Air or nitrogen, at room temperature and close to atmospheric pressure, enters a vacuum oven through a hose of 6.35 mm bore that users push on and pull off by hand. This part holds the hose in front of the panel, and must not be mistaken for the bright metal pump connection 71 mm to its left. It screws from the front through a 14.3 mm hole in the 1.5 mm panel into a socket. Measured back from the panel's face, the socket has a 10.7 mm smooth bore from 0.2 to 3.1 mm, then a G1/8 thread to 11 mm. An 8 x 1.5 mm O-ring seals in the smooth bore. The gas passage is 3.5 mm or more. Make 500 a year.

White acetal tells this connection from the metal one at a glance, and at room temperature and low pressure it is strong enough. It is turned from hexagon rod, which leaves a 17 mm hexagon, 6 mm thick, to bear on the panel and take a spanner.

The nozzle reaches 29 mm from the panel. It has one long ridge, rising from 6.35 mm at the tip to 7.4 mm over 7 mm, so the hose starts easily and is stretched by about a sixth. With so little pressure behind the hose, one ridge is enough, and it still pulls off by hand.

Behind the panel, a groove of 8.4 mm root diameter holds the O-ring and squeezes it 23% in the socket's bore. The G1/8 thread follows, 7 mm long. The 4 mm passage leaves 1.2 mm of wall at the nozzle's thinnest part.

The model, in FreeCAD:

```python
"""Release barb."""

import math
import FreeCAD as App
import Part
from FreeCAD import Vector

PIPE_D = 9.73
PIPE_PITCH = 0.907
ORIFICE = 4
HEXAGON = 17
BARB_L, BARB_HEX, BARB_THREAD, BARB_ROOT, BARB_D = 29, 6, 10, 6.35, 7.4  # for hose of 1/4 inch bore
SEAL_ROOT = 8.4
SEAL_SEAT = 10.7
SEAL_GROOVE = (-1, -3)


def rod(d, z0, z1):
    return Part.makeCylinder(d / 2, abs(z1 - z0), Vector(0, 0, min(z0, z1)))


def hexagon(flats, z0, z1):
    r = flats / 2 / math.cos(math.radians(30))
    corners = [Vector(r * math.cos(math.radians(60 * i)), r * math.sin(math.radians(60 * i)), z0) for i in range(6)]
    section = Part.Face(Part.makePolygon(corners + corners[:1]))
    return section.extrude(Vector(0, 0, z1 - z0))


def turned(*points):
    """Revolves an outline of (radius, z)."""
    outline = [Vector(r, 0, z) for r, z in points]
    section = Part.Face(Part.makePolygon(outline + outline[:1]))
    return section.revolve(Vector(0, 0, 0), Vector(0, 0, 1), 360)


def thread(d, pitch, root, tip):
    """A male thread, chamfered at its tip; at its root it runs out."""
    way = 1 if tip > root else -1
    return turned((0, root), (d / 2, root), (d / 2, tip - way * 0.6 * pitch), (d / 2 - 0.6 * pitch, tip), (0, tip))


ridges = 1
length = 8

root, crest = BARB_ROOT / 2, BARB_D / 2
barb = hexagon(HEXAGON, 0, BARB_HEX)
barb = barb.fuse(rod(SEAL_SEAT - 0.2, SEAL_GROOVE[0], 0))
barb = barb.fuse(rod(SEAL_ROOT, *SEAL_GROOVE))
barb = barb.fuse(thread(PIPE_D, PIPE_PITCH, SEAL_GROOVE[1], -BARB_THREAD))
barb = barb.fuse(turned((0, BARB_HEX), (8, BARB_HEX), (8, BARB_HEX + 1), (root + 1, BARB_HEX + 2), (root, BARB_HEX + 8), (root, BARB_L), (0, BARB_L)))
for k in range(ridges):
    tip = BARB_L - k * length
    barb = barb.fuse(turned((root, tip), (crest, tip - length + 1), (root, tip - length)))
barb = barb.removeSplitter()
barb = barb.cut(rod(ORIFICE, -BARB_THREAD, BARB_L))

result = barb
Part.show(result)
```
